- Carries a needle-guiding cone at the lower end of a sliding sleeve.
- Datum: needle axis; the sleeve's axis is parallel, 23 mm away.
- Sleeve: 9.44 mm outside, with a flat 3.9 mm from its axis on the needle's side. The arm is fixed here and must not turn.
- Rod: 5.95 mm, slides through the sleeve and on down. The arm is its lower bearing.
- Cone: M11 x 0.5 thread, 3 mm long, screwed in from below by hand.
- A second arm comes up from below and lifts this one by 21.5 mm, until its top meets a fixed block reaching 5 mm either side of the needle axis. The squeeze is 30 N.
- Around the sleeve, 10 mm above the arm's top stays free at the end of the stroke.
- Yearly need: 600.

Three bores decide this part: cone, rod and sleeve must stand true to each other, or the needle rubs. It is milled from 6061 with all three finished in one set-up.

The arm is a 3 mm plate, just the length of the cone's thread, tapering from a 7.5 mm radius at the needle to 6 mm at the sleeve. The worst bending comes if the block catches it at its far edge and the second arm lifts it at the sleeve: 30 N × 22 mm = 660 N·mm on a section 12.8 mm wide, or 34 MPa.

A hub rises 5.5 mm round the sleeve. Its D-shaped socket is 0.02 mm under the sleeve's size, so the arm presses on, and the flat sets its angle. The hub ends in a flat with a window that shows the sleeve.

Below the socket, a 6 mm bore guides the rod. Socket and thread are masked when the arm is anodised, to keep their fits.

The model, in CadQuery:

```python
"""Upper arm."""

import math
import cadquery as cq

SNUG = 0.02  # the sleeve is so much over its socket
EDGE = 0.3  # a broken edge

ROD_X = 23
SLEEVE_D = 9.44
SLEEVE_FLAT = 3.9
UPPER_T = 3
UPPER_R = 7.5
HUB_R = 6
HUB_H = 5.5
HUB_FLAT = 4.2
HUB_WINDOW = 5.2
CONE_THREAD = 11
ROD_BORE = 6
HUB_RELIEF = 2.5


def panel(x0, x1, width, low, high):
    """A block between two x and two heights, centred on y."""
    return (
        cq.Workplane("XY", origin=(x0, 0, low))
        .box(x1 - x0, width, high - low, centered=(False, True, False))
    )


def tangent_plan(big, small):
    """Two circles, round the needle and round the rod, with the tangents between them."""
    sin = (big - small) / ROD_X
    cos = math.sqrt(1 - sin * sin)
    return (
        cq.Workplane("XY")
        .moveTo(big * sin, -big * cos)
        .lineTo(ROD_X + small * sin, -small * cos)
        .threePointArc((ROD_X + small, 0), (ROD_X + small * sin, small * cos))
        .lineTo(big * sin, big * cos)
        .threePointArc((-big, 0), (big * sin, -big * cos))
        .close()
    )


def d_socket(d, flat, relief):
    # The arm is pressed on the sleeve by this socket; the whole flat bears, and clocks it
    r, flat = (d - SNUG) / 2, flat - SNUG / 2
    slot = (
        cq.Workplane("XY", origin=(ROD_X - flat + relief / 2, 0, UPPER_T))
        .slot2D(2 * math.sqrt(r * r - flat * flat) + relief, relief, 90)
        .extrude(HUB_H)
    )
    return (
        cq.Workplane("XY", origin=(ROD_X, 0, UPPER_T))
        .circle(r)
        .extrude(HUB_H)
        .cut(panel(0, ROD_X - flat + relief / 8, 2 * d, UPPER_T, UPPER_T + HUB_H))
        .union(slot)
    )


def hub_socket():
    """The sleeve shows through a window in the hub's flat."""
    window = panel(ROD_X, ROD_X + SLEEVE_D, HUB_WINDOW, UPPER_T, UPPER_T + HUB_H)
    return d_socket(SLEEVE_D, SLEEVE_FLAT, HUB_RELIEF).union(window)


# The arm and its hub; both end in one flat
beyond = panel(ROD_X + HUB_FLAT, 2 * ROD_X, 2 * UPPER_R, 0, UPPER_T + HUB_H)

hub = (
    cq.Workplane("XY", origin=(ROD_X, 0, UPPER_T))
    .circle(HUB_R)
    .extrude(HUB_H)
    .cut(beyond)
)

arm = (
    tangent_plan(UPPER_R, HUB_R)
    .extrude(UPPER_T)
    .cut(beyond)
    .faces("<Z")
    .edges()
    .chamfer(EDGE)
    .union(hub)
    .cut(hub_socket())
)

result = (
    arm.faces("<Z")
    .workplane(origin=(0, 0, 0))
    .hole(CONE_THREAD)
    .faces("<Z")
    .workplane(origin=(ROD_X, 0, 0))
    .cskHole(ROD_BORE, ROD_BORE + 2 * EDGE, 90)
)
```
